- Valve disc in a robot vacuum's dust bin. It stays shut while the robot cleans, with up to 3 kPa of suction in the bin, and must open by 5 kPa when the dock empties it.
- Datum: the wall's inner face, on the port's axis; z into the bin.
- Port: 14 mm across, crossed by three spokes flush with the wall.
- Stem: a 2 mm neck from z = 1 to 4, between a 3 mm shoulder and a 3 mm head. A spring on it pulls the disc to the wall with 0.86 N.
- The disc lifts 3 mm.
- The bin's floor lies 10.5 mm below the axis.
- Fine dust; the disc is fitted by hand.
- Two per robot, 120,000 a year.

The spring's 0.86 N fixes the size of the seal. To hold at 3 kPa the sealed area must stay under 287 mm², and to open by 5 kPa it must exceed 172. A sealing line 16 mm across encloses 201 mm², and opens at 4.3 kPa.

That line is a raised lip, 1 mm high and 0.3 wide at its tip. Only the lip touches the wall, so it gets the spring's whole force, and the disc stays clear of the spokes. It lies 0.85 mm outside the port, which allows for a stem that sits a little off centre.

The disc is 3 mm thick, so it dishes little, and 18 mm across, which leaves 1.5 mm above the floor. Its 1.9 mm hole stretches over the stem's head and grips the neck. EPDM is pressed in a shut mould that parts on the rim, away from the lip.

CAD program (build123d, mm):

```python
"""Air flap."""

import math
from functools import cache
from build123d import *

AIR_LIP_D, AIR_LIP_H, AIR_FLAP_T = 16, 1, 3
AIR_NECK_D = 2


def corners(points):
    """A polygon, anticlockwise; a third number rounds that corner."""
    def outline(grow=0):
        at, runs = [Vector(*p[:2]) for p in points], []
        for k, p in enumerate(points):
            a, b = (at[k] - at[k - 1]).normalized(), (at[(k + 1) % len(at)] - at[k]).normalized()
            turn = math.atan2(a.cross(b).Z, a.dot(b))
            tip = at[k] + Vector(a.Y + b.Y, -a.X - b.X) * (grow / (1 + a.dot(b)))
            r = max(p[2] + math.copysign(1, turn) * grow, 0.3) if len(p) > 2 and p[2] else 0
            leg = r * math.tan(abs(turn) / 2)
            runs.append((tip - a * leg, tip + (b - a).normalized() * r * (1 / math.cos(turn / 2) - 1), tip + b * leg) if r else (tip,))
        edges = []
        for run, following in zip(runs, runs[1:] + runs[:1]):
            edges += [Edge.make_three_point_arc(*run)] if len(run) > 1 else []
            edges.append(Edge.make_line(run[-1], following[0]))
        return Wire(edges)
    return outline


def turned(profile, at=(0, 0), start=0, end=360):
    """A profile of (r, z) revolved about an upright axis."""
    return Pos(*at) * Rot(0, 0, start) * Solid.revolve(Face(Plane.XZ * corners(profile)()), end - start, Axis.Z)


def join(*shapes):
    add(list(shapes))


@cache
def make_air_flap():
    """A disc of 70 Shore A, buttoned onto its stem. Only its raised lip touches the wall, and takes the spring's whole force."""
    r, hole, under, top = AIR_LIP_D / 2, AIR_NECK_D / 2 - 0.05, AIR_LIP_H, AIR_LIP_H + AIR_FLAP_T
    with BuildPart() as flap:
        join(turned([(hole, under), (r - 1, under, 0.5), (r - 0.15, 0), (r + 0.15, 0), (r + 1, under), (r + 1, top, 1), (hole, top)]))
    return flap.part


result = make_air_flap()
```
